Design the plate that holds the wrist drive of an arm exoskeleton. Datum: the wrist axis at the drive's output face, x toward the hand, z toward the motor.

The drive's 60 mm flange seats at z = 17, with a 44 mm pilot below it and six M3 screws on a 53 mm circle, the first at 20° from x. Behind, a carriage presents a flat face at x = -34. Its M4 screws come through at y = 0 and ±24, z = 13, and enter 6 mm; 3 mm dowels stand at y = ±12.

The hand link turns below, its top at z = 1.5, with a disc 66 mm across. Its 7 mm lug, at 27 mm radius, swings from -40° to 80°. Two padded M4 stops, 8 mm across, must catch it 3° further on, where no finger can get in.

Peak load is 150 N sideways at the grip, 60 mm beyond the axis and at z = -72. Twenty a year.

With the flange at z = 17 and the screw row at z = 13, an 8 mm plate puts the screws in the middle of its edge. That leaves 2 mm of metal each side of an M4 thread, so I use 7075-T6 rather than a softer alloy. The plate is milled on both sides, its end holes made in a jig, and anodised.

The outline is a half round of 33.2 mm radius that runs straight back to the carriage at full width. The wide root keeps the outer screws 48 mm apart. With the hand straight, at 150 N × 94 mm = 14 N m, the most loaded one pulls only about 180 N. The grip's offset in z adds twist, which the dowels take in shear. With the hand bent to 80°, the load runs almost along x, 85 mm below the screw row. Its 12.6 N m pry the plate over its own edge, only 4 mm from the screws, which puts up to 1.2 kN on one of them. An M4 of class 8.8, tightened to 3 N m, clamps with about 4 kN, so the joint stays shut.

The stop threads lie at 27 mm radius, 79° either side of mid-travel, which allows for lug and pads. A skirt 1.2 mm thick reaches down round them to 1 mm above the link's disc. Fingers stay out.

The model, in OpenSCAD:

```openscad
/* Wrist plate. z = 0 is its underside, which lies at z = 9 in the brief's datum; x and y are the same. */

$fn = 96;
eps = 0.01;

PITCH = 0.7;     // M4
CAP_HEAD = 7;    // M4
LEAD_IN = 0.5;
SLIDING = 0.01;

// Drive, size 11
pilot = 44;
plate = 8;
circle_d = 53;
screw = 3;
stop = 4;
skirt = 1.2;

STOP_GAP = 7.5;
SKIRT_GAP = 1;
OVERRUN = 3;
J6 = [-40, 80];  // low, high

// Arc guide
ARC_BACK = 66;
ARC_FACE = 8;
ARC_PLATE = 8;
ARC_RAIL_T = 6;
RIDGE_H = 2;
ARC_GAP = 8;

WRIST_SCREWS = [-24, 0, 24];
WRIST_PINS = [-12, 12];
wrist_screw = 4;
wrist_pin = 3;

middle = (J6[0] + J6[1]) / 2;
stop_radius = pilot / 2 + stop + 1;
skirt_radius = stop_radius + stop + SKIRT_GAP + skirt;

// From the middle of the range to each padded stop, which is two threads across and meets a round lug.
stop_angle = (J6[1] - J6[0]) / 2 + OVERRUN + 2 * asin((2 * stop + CAP_HEAD) / 4 / stop_radius);

carriage_z = ARC_FACE + RIDGE_H + ARC_RAIL_T + ARC_GAP;
WRIST_REACH = ARC_BACK - carriage_z - ARC_PLATE;

// Goes down from z = 0.
module drill(diameter, depth) {
    translate([0, 0, -depth])
        cylinder(d = diameter, h = depth + eps);
}

module blind_tap(m, depth) {
    drill(m, depth);
    drill(m - PITCH, depth + 2 * PITCH);
}

// A seat with its lead-in.
module bore(diameter, depth) {
    drill(diameter, depth + eps);
    translate([0, 0, -LEAD_IN])
        cylinder(r1 = diameter / 2, r2 = diameter / 2 + LEAD_IN + eps, h = LEAD_IN + eps);
}

// In the plate that carries a drive: pilot bore, bolt circle and, from below, the holes of two stops.
module drive_seat() {
    translate([0, 0, plate]) rotate(middle) {
        bore(pilot, plate);
        for (k = [0:5])
            rotate(60 * k) translate([circle_d / 2, 0, 0])
                drill(screw, plate + eps);
        for (side = [-1, 1])
            rotate(side * stop_angle) translate([stop_radius, 0, 0])
                drill(stop, plate + eps);
    }
}

module stop_skirt() {
    translate([0, 0, SKIRT_GAP - STOP_GAP])
        linear_extrude(STOP_GAP - SKIRT_GAP + eps)
            difference() {
                circle(skirt_radius);
                circle(skirt_radius - skirt);
            }
}

// Places children on the back face, with +z out of it.
module on_back(y) {
    translate([-WRIST_REACH, y, plate / 2])
        rotate([0, -90, 0])
            children();
}

difference() {
    union() {
        linear_extrude(plate) {
            circle(skirt_radius);
            translate([-WRIST_REACH, -skirt_radius])
                square([WRIST_REACH, 2 * skirt_radius]);
        }
        stop_skirt();
    }
    drive_seat();
    for (y = WRIST_PINS)
        on_back(y) drill(wrist_pin + SLIDING, 7);
    for (y = WRIST_SCREWS)
        on_back(y) blind_tap(wrist_screw, 8);
}
```
